How do we hold the motor on a toy car's flat plastic deck? A pupil must be able to choose its place by the mesh of the gears, then fix it at once, without tools. We build 50,000 cars a year.

Datum: the middle of the deck, x to the right, y forward. The motor lies across the car. Its can runs from x = -10.5 to 3.5 and is 8 mm wide, with a flat underneath 4.6 mm wide; its axis is 3 mm above that flat. The axis must end up 13.3 mm from the rear axle, which lies at y = -25, 5.9 mm below the deck's top.

Keep clear of the 3.7 mm screw heads at x = ±12.25, y = -22.5, and of an opening in the deck that begins at y = -10.5. The motor weighs 2.5 g with its pinion and reacts 0.1 mN m. Cars stand in the sun at up to 50 °C.

Double-sided polyethylene foam tape fixes the motor wherever the pupil presses it down, so the mesh takes up the scatter of the other pieces. A steel-rule die cuts the pad, 11 x 10 mm with 0.5 mm corners.

At 1.0 mm thick it puts the motor's axis 4 mm above the deck, or 9.9 mm above the axle. The 13.3 mm centres then place the motor 8.9 mm ahead of the axle, at y = -16.1.

Centred there and at x = -2.5, the pad stays under the can's length, 2.8 mm from the screw heads and 0.6 mm from the opening. The motor's flat touches it over about 51 mm², ample for 2.5 g and so small a torque. How the adhesive creeps at 50 °C has to be tested.

The part in build123d (millimetres):

```python
"""Motor tape. The origin is the middle of the pad's underside, which lies on the deck's top at x = -2.5, y = -16.1."""

from build123d import *

TAPE_R = 0.5
MOTOR_TAPE, MOTOR_TAPE_T = (11.0, 10.0), 1.0
size = MOTOR_TAPE
thickness = MOTOR_TAPE_T

with BuildPart() as pad:
    with BuildSketch():
        RectangleRounded(*size, TAPE_R)
    extrude(amount=thickness)

result = pad.part
```
